Please design the piece that closes a fibre plug's housing and anchors its cable. z is zero at its front face and runs toward the cable.

- Housing: a 4.3 mm round seat at the front. Two side windows, 3.6 high, have rear edges at z 4.0. Behind them is a mouth 5.7 round with flats 4.4 apart, ending at z 6.0. The sides spring.
- Spring, 3.3 mm outside: seat at z 6.2, up to 14 N. The hub, 3.5 square, stops on the front face.
- A 1.5 mm tube slides through the middle.
- Boot: a lip of 3.4 mm bore at z 7.0 to 8.1.
- Crimp ring: 3.2 mm bore over yarn, z 8.6 to 13.6, pushed up to a 4.0 mm shoulder.

Cable load at z 13.6: 50 N straight, 23 N sideways. It must not turn. 200,000 a year.

Nearly everything here is round, so I turn it from C360 brass bar in one chucking. A disc cutter then takes two flats, and the part is nickel plated.

The front is 4.2 mm with a 3.5 mm pocket for the spring, leaving a 0.35 mm wall. A 1.2 mm ramp climbs to a 5.6 mm barb, which spreads the housing and drops into the windows at z 4.0. Behind it the flats, 4.3 mm across, lie in the housing's flat-sided mouth and stop the body from turning. A 0.8 mm flange follows.

The through bore is 1.7 mm, with a funnel at the spring's seat so that the tube finds its way in. The post is 3.2 mm, and its knurl holds the yarn. The boot's groove is the weak section sideways: 23 N x 6.6 mm over 3.6 mm³ is 42 MPa, low for brass.

CAD program (FreeCAD, mm):

```python
"""SC rear body."""

from math import radians, tan

import FreeCAD as App
import Part
from FreeCAD import Vector

PLAY = 0.2  # between pieces that slide
BREAK = 0.2  # on edges
POINT = tan(radians(31))  # of a 118 degree drill
LIP_D, LIP_L, COLLAR_L = 3.4, 1.1, 0.5
POST_D, POST_L = 3.2, 5.0  # the yarn lies in its knurl, which is drawn plain
RING_Z = LIP_L + COLLAR_L
TAIL_L = RING_Z + POST_L
RING_WALL = 0.4
RING_D = POST_D + 2 * RING_WALL
SC_TRAVEL = 2.0
HUB_Z = 6.0
HUB_SQUARE = 4.0
SC_SPRING = dict(wire=0.5, outer=3.3, active_coils=8, free_length=10.7, fitted_length=8.2)  # preset
SC_SPRING_Z = HUB_Z + HUB_SQUARE
HOUSING_L = 18.0
REAR_Z = SC_SPRING_Z + SC_TRAVEL
REAR_D, REAR_POCKET, REAR_BORE, REAR_FUNNEL = 4.2, 3.5, 1.7, 2.5
BARB_D, BARB_END, BARB_RAMP, BARB_LAND = 5.6, 4.0, 1.2, 0.5
REAR_AF, FLANGE_Z, FLANGE_L = 4.3, HOUSING_L + PLAY - REAR_Z, 0.8
REAR_TAIL_Z = FLANGE_Z + FLANGE_L
REAR_SEAT = SC_SPRING["fitted_length"] - SC_TRAVEL


def tail_outline(z):
    """Groove, collar and post, from z to the axis at the plug's end."""
    lip, collar, post, end = LIP_D / 2, RING_D / 2, POST_D / 2, z + TAIL_L
    return [(lip, z), (lip, z + LIP_L), (collar, z + LIP_L), (collar, z + RING_Z), (post, z + RING_Z), (post, end - BREAK), (post - BREAK, end), (0, end)]


def rear_body_outline():
    r, barb = REAR_D / 2, BARB_D / 2
    return [(r - BREAK / 2, 0), (r, BREAK / 2), (r, BARB_END - BARB_LAND - BARB_RAMP), (barb, BARB_END - BARB_LAND), (barb, REAR_TAIL_Z)]


outline = [(0, 0), *rear_body_outline(), *tail_outline(REAR_TAIL_Z), (0, 0)]
profile = Part.Face(Part.makePolygon([Vector(x, 0, z) for x, z in outline]))
rear = profile.revolve(Vector(0, 0, 0), Vector(0, 0, 1), 360)

for x in (REAR_AF / 2, -REAR_AF / 2 - BARB_D):
    flat = Part.makeBox(BARB_D, BARB_D, FLANGE_Z - BARB_END, Vector(x, -BARB_D / 2, BARB_END))
    rear = rear.cut(flat)

rear = rear.cut(Part.makeCylinder(REAR_BORE / 2, REAR_TAIL_Z + TAIL_L))
rear = rear.cut(Part.makeCylinder(REAR_POCKET / 2, REAR_SEAT))

# a funnel for the lead-in tube
funnel = Part.makeCone(REAR_FUNNEL / 2, 0, REAR_FUNNEL / 2 * POINT, Vector(0, 0, REAR_SEAT))
rear = rear.cut(funnel)

result = rear.removeSplitter()
Part.show(result)
```
